The first pinion of a small servo's gear train sits on a 1 mm motor shaft, of which 1.4 mm is free above the motor's boss. It drives a plastic wheel of 38 teeth, module 0.3, 20 degree pressure angle, 11.85 mm over the tips, at 6.8 mm centres, and must slow it 5.43 to 1. The wheel's 0.8 mm face starts 0.45 mm above the boss. The motor runs at up to 16,000 rpm both ways and stalls at 1.75 mN m; a blow on the output can bring 2.3 mN m back. A pocket 3.3 mm wide surrounds the pinion. 200,000 are needed each year, fixed without glue.

A ratio of 5.43 against 38 teeth means seven teeth. Shifting the profile outward by half a module thickens such small teeth at the root. The tips are 2.9 mm across, which leaves 0.2 mm of room a side in the pocket.

The root circle is 1.6 mm, so only 0.3 mm of wall remains over the bore. A plastic ring that thin would creep and slip on a warm shaft. Brass keeps its grip and cuts easily, so the blank is turned from rod and the teeth are hobbed. Tooth load is small: 1.75 / 1.06 = 1.7 N at stall.

The bore is 0.99 mm, 0.01 mm tight, and a round broach sizes it. A chamfer at its lower end leads it onto the shaft. The length of 1.3 mm uses nearly all the free shaft and covers the wheel's face with a margin at both ends. The upper tips are chamfered, so the wheel drops into mesh.

CAD program (CadQuery, mm):

```python
"""Motor pinion; its lower end is at z = 0, 0.1 mm above the motor's boss."""

from math import acos, cos, degrees, pi, radians, sin, tan
import cadquery as cq

PINION_L, PINION_BORE_D, PINION_CHAMFER = 1.3, 0.99, 0.1  # 0.01 tight on the shaft
STAGE_1 = dict(module=0.3, pinion=7, centres=6.8, shift=0.5, pinion_tip_d=2.9, wheel_tip_d=11.85)
PRESSURE_ANGLE, TIP_CLEARANCE, ROOT_RISE = 20, 0.25, 0.5  # the last two in modules


def polar(r, angle):
    return r * cos(radians(angle)), r * sin(radians(angle))


def involute(angle):
    return tan(angle) - angle


def teeth(z, module, count, shift, tip_d, root_d, backlash=0.0):
    """Involute spur teeth with round roots, the first one on +X."""
    alpha = radians(PRESSURE_ANGLE)
    base, root, tip = module * count / 2 * cos(alpha), root_d / 2, tip_d / 2
    at_base = (pi / 2 + 2 * shift * tan(alpha) - backlash / module) / count + involute(alpha)
    foot = max(base, root + ROOT_RISE * module)
    radii = (foot, foot + 0.45 * (tip - foot), tip)
    flank = [(r, degrees(at_base - involute(acos(base / r)))) for r in radii]
    step, foot_angle = 360 / count, flank[0][1]
    gear = cq.Workplane("XY", origin=(0, 0, z)).moveTo(*polar(foot, -foot_angle))
    for k in range(count):
        mid = k * step
        rise = [polar(r, mid - a) for r, a in flank]
        fall = [polar(r, mid + a) for r, a in flank]
        gear = (
            gear.threePointArc(rise[1], rise[2])
            .lineTo(*fall[2])
            .threePointArc(fall[1], fall[0])
            .threePointArc(polar(root, mid + step / 2), polar(foot, mid + step - foot_angle))
        )
    return gear.close()


def root_d(stage, mate_tip_d):
    return 2 * (stage["centres"] - TIP_CLEARANCE * stage["module"]) - mate_tip_d


def pinion_teeth(z, stage):
    return teeth(
        z,
        stage["module"],
        stage["pinion"],
        stage["shift"],
        stage["pinion_tip_d"],
        root_d(stage, stage["wheel_tip_d"]),
    )


tip_r = STAGE_1["pinion_tip_d"] / 2
tip_chamfer = (
    cq.Workplane("XZ")
    .pushPoints([(tip_r, PINION_L)])
    .polygon(4, 2 * PINION_CHAMFER)
    .revolve(360, (0, 0, 0), (0, 1, 0))
)
pinion = (
    pinion_teeth(0, STAGE_1)
    .extrude(PINION_L)
    .cut(tip_chamfer)
    .faces("<Z")
    .workplane(origin=(0, 0, 0))
    .cskHole(PINION_BORE_D, PINION_BORE_D + 2 * PINION_CHAMFER, 90)
)

result = pinion
```
